Solder points on a mains power supply's board must not reach the steel case above and beside them. From the case's front, right, bottom corner (x back, y left, z up), the steel's inner faces are at z 39, y 1 and y 85, with rivets reaching down to z 38.2; the board's leads end at z 36.5. Posts 4.2 mm thick cross the gap at (153.5, 52.5) and (88.3, 52), and 6 mm bumpers at (42, 8) and (129, 20.5). A heat pad 13 x 52 mm, centred at (170, 33), arrives on the board 4.5 mm too far back and slides forward. Riveted parts occupy the left wall up to x 60, and a cover's lip reaches z 11.5. The material must be flame-rated V0; 200,000 a year.

Polycarbonate film, 0.4 mm thick and V0, is stiff enough to hold its folds and can be cut by a steel-rule die. I place it with its upper face at z 38, just under the rivets, which leaves 1.1 mm to the longest leads.

The flat part runs from x 32 to 190. From x 70 back, behind the riveted parts, a flap folds down each wall, where it is stuck to the steel. The flaps end at z 12, just above the cover's lip, so the two don't meet.

Posts and bumpers share one hole size, 6.5 mm, which keeps the die simple. The pad's window is 18.5 x 53 mm: the pad's own size, 4.5 mm for its slide and 1 mm of play, so the board can go in with the pad already on it.

The part in FreeCAD (millimetres):

```python
"""Top liner."""

import FreeCAD as App
import Part
from FreeCAD import Vector

W = 86
T = 1                                         # sheet
MID_STANDOFFS = [(153.5, 52.5), (88.3, 52)]                 # posts that pass through the liner
BUMPER_D, BUMPERS = 6, [(42, 8), (129, 20.5)]               # keep the board's right edge off the steel top
PCB_X0 = 32
BOARD_SLIDE = 4.5                                           # the board goes in this far back, then slides forward
FILM, LINER_Z, LINER_X, FLAP_X, FLAP_Z = 0.4, 38, 190, 70, 12
GAP_PAD_AT, GAP_PAD = (170, 33), (13, 52)                   # from the rectifiers to the top

r = 1
length, width, height = LINER_X - FLAP_X, W - 2 * T, LINER_Z - FLAP_Z


def edges_along(shape, axis):
    return [e for e in shape.Edges if abs(e.tangentAt(e.FirstParameter).dot(axis)) > 0.99]


def rounded_block(width, height, radius):
    block = Part.makeBox(length, width, height, Vector(FLAP_X, (W - width) / 2, FLAP_Z))
    top = [e for e in edges_along(block, Vector(1, 0, 0)) if e.CenterOfMass.z > FLAP_Z + height / 2]
    return block.makeFillet(radius, top)


inside = rounded_block(width - 2 * FILM, height - FILM, r)
liner = rounded_block(width, height, r + FILM).cut(inside)

tongue_width = width - 2 * (FILM + r)
tongue = Part.makeBox(
    FLAP_X - PCB_X0, tongue_width, FILM,
    Vector(PCB_X0, (W - tongue_width) / 2, LINER_Z - FILM),
)
liner = liner.fuse(tongue).removeSplitter()

holes = [
    Part.makeCylinder(BUMPER_D / 2 + 0.25, FILM, Vector(x, y, LINER_Z - FILM))
    for x, y in MID_STANDOFFS + BUMPERS
]

window_x, window_y = GAP_PAD[0] + BOARD_SLIDE + 1, GAP_PAD[1] + 1
window = Part.makeBox(
    window_x, window_y, FILM,
    Vector(GAP_PAD_AT[0] + BOARD_SLIDE / 2 - window_x / 2, GAP_PAD_AT[1] - window_y / 2, LINER_Z - FILM),
)
window = window.makeFillet(1, edges_along(window, Vector(0, 0, 1)))

result = liner.cut(holes + [window]).removeSplitter()
Part.show(result)
```
